- A lit purple jewel in the chest of a hopping toy rabbit for children from three.
- Datum: middle of the chest opening, x across, y up, z forward from the chest's surface.
- The opening's corners are (0, −15.7), (±12.5, −1), (±8.1, 8.15) and (0, 8.65). It is split at x = 0 between two shell halves that close from the sides.
- Each half has a blind slot beside the opening, out to x = ±15.3, from y = −3.7 to 1.7 and z = −8.15 to −5.85.
- A 3 mm LED comes from behind on the z axis. Its body is 5.2 mm long, with a 3.8 mm flange that stays behind z = −8.
- A child must not be able to pull it out: 90 N forward.
- It may stand up to 6 mm proud.
- 200,000 a year.

The jewel has to glow and look cut, so it is injection moulded in tinted polystyrene, which is clear and takes a polish. It follows the opening with about 0.3 mm of play at the chest's surface and stands 4.8 mm proud, with facets sloping in over the last 1.6 mm.

Two lugs, 2 mm thick and 5 high, reach x = ±15 and are trapped as the shell halves close, so no glue holds the gem. At 90 N each lug takes 45 N about 1.9 mm from its root: 45 × 1.9/(5 × 2²/6) = 26 MPa. Polystyrene carries that but is brittle, so the lugs' front roots have a 0.4 mm radius.

The back is hollow, with 1.3 mm side walls and a 2 mm front, to avoid sink marks. A central tube with a 3.1 mm bore takes the LED, which is glued in. Everything opens to the back, so a two-part mould is enough.

The model, in CadQuery:

```python
"""Gem."""

import math
import cadquery as cq

WALL = 1.3  # shells
DRAFT = 0.6
CORNER, ROOT = 0.6, 0.4  # radii of inside corners: between walls, and at the roots of small ribs and lugs
SLIP = 0.05  # play of a pin or a bonded peg in its hole, on the diameter
GEM = [(0, -15.5), (12.3, -1), (8, 8), (0, 8.5)]  # the top edges lean over 3 degrees, as the chest opening's do for the shut-off in the shells' mould
GEM_DEEP, GEM_PROUD, GEM_LUG = 8, 4.8, 2
LED_D = 3


def slope(angle):
    return math.tan(math.radians(angle))


def both_x(half):
    return [*half, *[(-x, y) for x, y in half[-2:0:-1]]]


def outline(z, shrink=0):
    """The gem's outline at this height, drawn in by shrink."""
    sketch = cq.Workplane("XY", origin=(0, 0, z)).polyline(both_x(GEM)).close()
    return sketch.offset2D(-shrink, "intersection") if shrink else sketch


socket_long = GEM_DEEP + GEM_PROUD - 1
socket = cq.Solid.makeCone(
    5.2 / 2, 5.2 / 2 + socket_long * slope(DRAFT), socket_long, cq.Vector(0, 0, -GEM_DEEP)
)
room = (
    outline(-GEM_DEEP, WALL)
    .extrude(GEM_DEEP + GEM_PROUD - 2, taper=1.5)
    # the upright edges, but for the blunt one at the middle of the top
    .edges(cq.selectors.BoxSelector((-15, -16, 1 - GEM_DEEP), (15, 6.9, GEM_PROUD - 3)))
    .fillet(1.5 * CORNER)
    .cut(cq.Workplane(obj=socket))  # socket of the 3 mm LED
    .faces(">Z")
    .edges()
    .fillet(CORNER)
)

body = cq.Solid.makeLoft(
    [
        outline(-GEM_DEEP).val(),
        outline(GEM_PROUD - 1.6, 0.2).val(),
        outline(GEM_PROUD, 2.4).val(),
    ],
    True,
)
lugs = cq.Workplane("XY", origin=(0, -1, -GEM_DEEP)).box(30, 5, GEM_LUG, centered=(True, True, False))
lug_top = GEM_LUG - GEM_DEEP
led_hole = (
    cq.Workplane("XY", origin=(0, 0, -GEM_DEEP))
    .circle((LED_D + 2 * SLIP) / 2)
    .extrude(GEM_DEEP + GEM_PROUD - 3)
)
gem = (
    cq.Workplane(obj=body)
    .union(lugs)
    .edges(cq.selectors.BoxSelector((-GEM[1][0], -4, lug_top - 0.1), (GEM[1][0], 2, lug_top + 0.1)))
    .fillet(ROOT)
    .cut(room)
    .cut(led_hole)
)

result = gem
```
